One side of a robot's tilting wrist needs a hollow pivot with a drive shaft running inside it. Distances run outwards from the wrist's centre. The wrist has a 50 mm bore from 33 to 44.5 mm, six M3 threads on a 41 mm circle in its floor, and a 34 mm hole further in. The forearm's cheek holds a 50 × 65 × 7 mm ball bearing at 48 to 55 mm; the pivot goes in through it from outside, once the wrist is in place. The shaft runs in two 10 × 22 × 6 mm bearings at 24 to 30 and 70 to 76 mm, against its shoulders at 30 and 70 mm, with a 14 × 22 × 3 mm lip seal outside them and a pulley from 81 mm. The cheek's bearing sees up to 700 N, the pulley 150 N; 300 a year.

Everything has to pass the cheek's bearing, so no diameter may exceed 50 mm. One land of 49.98 mm, from 33 to 56 mm, centres the pivot in the wrist and carries the bearing. It slides in with retaining compound, because a press fit at this stage would push through the balls.

Six M3 screws go in from outside through the thick part, their heads sunk 4 mm. Inwards, a 30 mm neck holds the first shaft bearing. Outwards, a 28 mm neck holds the second bearing and the seal, and ends at 80.2 mm, short of the pulley.

Between the two 22 mm seats the bore narrows to 18 mm. This land is 39.9 mm long against 40 mm between the shaft's shoulders, so the shaft is held both ways with 0.1 mm of play.

The belt stresses the 28 mm neck with under 3 MPa. It is turned from C45, and the bearing seats are ground in one holding to keep them in line.

The part in CadQuery (millimetres):

```python
"""Trunnion."""

import cadquery as cq

CLEARANCE = {3: 3.4, 4: 4.5, 5: 5.5, 6: 6.6, 8: 9, 10: 11, 12: 13.5, 16: 18}
TIGHT, SNUG = 0.03, 0.01  # a pressed shaft is this much over its hole; a small ball bearing, which keeps its play
BOND = 0.02  # play of a seat that takes retaining compound


def bonded(bearing):
    """The shaft that slides blind into an inner ring, with retaining compound."""
    return bearing[0] - BOND


def housed(bearing):
    """The bore round a pressed outer ring."""
    return bearing[1] - (TIGHT if bearing[1] > 30 else SNUG)


EDGE = 0.4
BEARING_6810 = (50, 65, 7)
BEARING_6900 = (10, 22, 6)
PULLEY_FROM = 81
TRUNNION_BEARING_Y = 48
HUB_Y = 33
MITRE_BACK = 24
OUTER_BEARING_Y = 70
CAP_END = PULLEY_FROM - 0.8
BEARING_LAND, END_FLOAT = 18, 0.1  # the shoulder between two 6900s holds their shaft both ways, with this play

flange_end = TRUNNION_BEARING_Y + BEARING_6810[2] + 1
flange_r = bonded(BEARING_6810) / 2
seat_r = housed(BEARING_6900) / 2
land_r = BEARING_LAND / 2
land_from = MITRE_BACK + BEARING_6900[2]
land_end = OUTER_BEARING_Y - END_FLOAT

# (radius, z) up the outside, then down the inside
half_section = [
    (30 / 2, MITRE_BACK),
    (30 / 2, HUB_Y),
    (flange_r, HUB_Y),
    (flange_r, flange_end),
    (28 / 2, flange_end),
    (28 / 2, CAP_END),
    (seat_r, CAP_END),
    (seat_r, land_end),
    (land_r, land_end),
    (land_r, land_from),
    (seat_r, land_from),
    (seat_r, MITRE_BACK),
]

trunnion = (
    cq.Workplane("XZ")
    .polyline(half_section)
    .close()
    .revolve(360, (0, 0, 0), (0, 1, 0))
)

# Break the edges of both ends, the flange and the bearing land
trunnion = trunnion.faces("<Z or >Z").edges().chamfer(EDGE)
trunnion = trunnion.edges("%CIRCLE").edges(cq.selectors.RadiusNthSelector(-1)).chamfer(EDGE)
trunnion = trunnion.edges("%CIRCLE").edges(cq.selectors.RadiusNthSelector(0)).chamfer(EDGE)

# Counterbored screw holes through the flange
result = (
    trunnion.copyWorkplane(cq.Workplane("XY", origin=(0, 0, flange_end)))
    .polarArray(41 / 2, 30, 360, 6)
    .cboreHole(CLEARANCE[3], 6, 4, depth=flange_end - HUB_Y)
)
```
